The cover closes the back of a small servo motor over its encoder and brings in the encoder's cable. Datum: the cover's rim and the motor's axis; lengths run backward; x right, y up, seen from behind.

- Shield in front: section 79 mm across, flats 45 wide, barrel 74. A flat gasket under the rim must be squeezed to 1.15 mm. A ring on the shield, 62 to 65.6 mm across, ends at 1.85 and may be used for centring and as a stop.
- M3 threads in the shield at (19, 35) and its quarter turns.
- Inside: encoder feet and lug up to 61 mm across near the rim; encoder 51 mm across up to 33.5; loose wires up to 37.3.
- Cable gland M16 x 1.5 on top at 29.35, washer 22.5 mm.
- Nothing beyond 54 mm behind the rim.
- Water spray and dust, IP65; 20,000 a year.

A closed shell with screw columns and a gland thread is a natural die casting, here in A380. It is 41.35 mm deep with a 2.5 mm end wall, which leaves about 1.5 mm over the wires.

Four ribs inside are faced at 1.85 in the same set-up as the rim. They land on the shield's ring and set the gasket's squeeze, however hard the screws are pulled. The round inside, 66 mm at the rim, drops over the same ring and centres the cover to within about 0.2 mm.

The screws run the whole depth through four lobes, with their heads sunk 3.5 mm into the end. The other four lobes are cored out to avoid thick metal.

Behind the gland the wall would hold only about 3 mm of thread. A pad inside brings that to more than 5 mm, and a 23 mm spot face gives the washer a flat seat on the drafted side.

The model, in CadQuery:

```python
"""Encoder cover."""

from math import atan2, cos, hypot, radians, sin, sqrt, tan
import cadquery as cq

BODY_L = 127
BODY_HALF, LOBE_HALF, BARREL_R = 39.5, 22.5, 37  # the cross-shaped section of the body
LOBE_R, ROOT_R = 2.5, 3
HOUSING_AT, HOUSING_L = 10, 67
SHIELD_AT = HOUSING_AT + HOUSING_L
SHIELD_T = 7.5
SEAT_AT = SHIELD_AT + SHIELD_T  # the face that carries gasket and encoder
GASKET_FITTED = 1.15
COVER_AT = SEAT_AT + GASKET_FITTED
COVER_L, COVER_INSET, COVER_EDGE_R, COVER_SEAT_DEPTH = BODY_L - COVER_AT, 0.3, 1.2, 3.5
SCREW_NEAR, SCREW_FAR = 19, 35  # frame and cover screws stand in two opposed pinwheels
NOTCH_R = 3.8
ENCODER_GLAND_AT = 115
STOCK = 0.5  # on die-cast faces that are machined
COVER_DRAFT = 0.8
COVER_CORE_DRAFT = 1.5
M3_CLEAR = 3.4
REGISTER_H = 3
COVER_BORE = 65.8
COVER_WALL, COVER_ROOM_R, COVER_BAY_HALF, COVER_BAY = 2.5, 33, 36.2, (-12.5, 15.3)
GLAND_PAD, LOBE_CORE, LOBE_CORE_XY = (20, 4.4, 20), (5.8, 4.2, 33), (-17.6, 34.2)
COVER_RIB, COVER_RIB_R, COVER_STOP = (5, 7.5), 32.3, REGISTER_H - GASKET_FITTED  # four ribs land on the register and set the gasket's squeeze
GLAND_SPOT_D = 23
GLAND_SEAT_Y = BODY_HALF - 1  # the spot face on the cover
GLAND_THREAD = 16


def pinwheel(x, y):
    return [(x, y), (-y, x), (-x, -y), (y, -x)]


COVER_SCREWS = pinwheel(SCREW_NEAR, SCREW_FAR)


def arm_side(barrel, half, side, corner_r, root_r):
    """Points up one side of an arm, from the barrel to the arm's end: arc, line, arc."""
    x, r = side + root_r, root_r
    y = sqrt((barrel + r) ** 2 - x**2)
    turn, t = atan2(y, x) / 2, barrel / (barrel + r)
    bulge = corner_r * (1 - sqrt(0.5))
    return [
        (x * t, y * t),
        (x - r * cos(turn), y - r * sin(turn)),
        (side, y),
        (side, half - corner_r),
        (side - bulge, half - bulge),
        (side - corner_r, half),
    ]


def outline(z, barrel, half, right, left, lean=0.0):
    """A circle with four arms; right and left give each side's distance, corner radius and root radius."""
    sides = [
        arm_side(barrel - lean, half - lean, side - lean, corner_r - lean, root_r + lean)
        for side, corner_r, root_r in (right, left)
    ]
    arm = sides[0] + [(-x, y) for x, y in reversed(sides[1])]
    (x0, y0), (x1, y1) = arm[-1], pinwheel(*arm[0])[1]
    scale = (barrel - lean) / hypot(x0 + x1, y0 + y1)
    between = ((x0 + x1) * scale, (y0 + y1) * scale)

    wire = cq.Workplane("XY", origin=(0, 0, z)).moveTo(*arm[0])
    for i in range(4):
        p = [pinwheel(*point)[i] for point in arm]
        wire = (
            wire.threePointArc(p[1], p[2])
            .lineTo(*p[3])
            .threePointArc(p[4], p[5])
            .lineTo(*p[6])
            .threePointArc(p[7], p[8])
            .lineTo(*p[9])
            .threePointArc(p[10], p[11])
            .threePointArc(pinwheel(*between)[i], pinwheel(*arm[0])[(i + 1) % 4])
        )
    return wire.close().val()


def drafted(start, end, angle, *section):
    """An outline drawn out along z, its sides leaning in by the draft angle."""
    lean = (end - start) * tan(radians(angle))
    wires = [outline(start, *section), outline(end, *section, lean=lean)]
    return cq.Workplane(obj=cq.Solid.makeLoft(wires, True))


def drafted_cross(start, end, inset, angle, notched=False):
    """A length of the body, as cast; inset is that at z = 0. notched takes off the cover screws' lobes."""
    inset += start * tan(radians(angle))
    lobe = (LOBE_HALF - inset, LOBE_R - inset, ROOT_R + inset)
    notch = (SCREW_NEAR - NOTCH_R, 2, NOTCH_R - 0.2)
    return drafted(start, end, angle, BARREL_R - inset, BODY_HALF - inset, notch if notched else lobe, lobe)


def cover_room(start, end):
    """The cover's inside: round, with a bay behind each flat."""
    right, left = (COVER_BAY[1], 2.5, 1.5), (-COVER_BAY[0], 2.5, 1.5)
    return drafted(start, end, COVER_CORE_DRAFT, COVER_ROOM_R, COVER_BAY_HALF, right, left)


def cover_casting():
    """As it leaves the die, which parts at the rim."""
    seat, floor = COVER_L - COVER_SEAT_DEPTH, COVER_L - COVER_WALL
    top = drafted_cross(seat, COVER_L, COVER_INSET, COVER_DRAFT, notched=True)
    top = top.faces(">Z").edges().fillet(COVER_EDGE_R)
    room = cover_room(-STOCK, floor).faces(">Z").edges().fillet(1)
    casting = drafted_cross(-STOCK, seat, COVER_INSET, COVER_DRAFT)
    casting = casting.union(top, clean=False).cut(room, clean=False)

    for x, y in pinwheel(*LOBE_CORE_XY):  # the lobes without a screw are cored
        core = cq.Solid.makeCone(LOBE_CORE[0] / 2, LOBE_CORE[1] / 2, LOBE_CORE[2], cq.Vector(x, y, -STOCK))
        casting = casting.cut(cq.Workplane(obj=core), clean=False)

    pad = (  # a pad for the gland's thread
        cq.Workplane("XY", origin=(0, COVER_ROOM_R + GLAND_PAD[1] / 2 - 0.3, floor + 0.5))
        .rect(*GLAND_PAD[:2])
        .extrude(-GLAND_PAD[2], taper=COVER_CORE_DRAFT + 1)
    )
    casting = casting.union(pad, clean=False)

    rib = (
        cq.Workplane("XY", origin=(COVER_RIB_R, 0, floor + 0.5))
        .placeSketch(cq.Sketch().rect(*COVER_RIB).vertices().fillet(1.6))
        .extrude(COVER_STOP - STOCK - floor - 0.5, taper=COVER_CORE_DRAFT)
    )
    for angle in (45, 135, 225, 315):
        casting = casting.union(rib.rotate((0, 0, 0), (0, 0, 1), angle), clean=False)
    return casting


stock = cq.Workplane("XY").rect(100, 100).extrude(-10)
register = cq.Workplane("XY").circle(COVER_BORE / 2).extrude(COVER_STOP)
screws = cq.Workplane("XY").pushPoints(COVER_SCREWS).circle(M3_CLEAR / 2).extrude(COVER_L + 1)
gland = cq.Workplane("XZ", origin=(0, GLAND_SEAT_Y, ENCODER_GLAND_AT - COVER_AT))

cover = (
    cover_casting()
    .cut(stock, clean=False)
    .cut(register, clean=False)
    .cut(screws, clean=False)
    .cut(gland.circle(GLAND_SPOT_D / 2).extrude(-2, combine=False), clean=False)
    .cut(gland.circle(GLAND_THREAD / 2).extrude(10, combine=False), clean=False)
)

result = cover
```
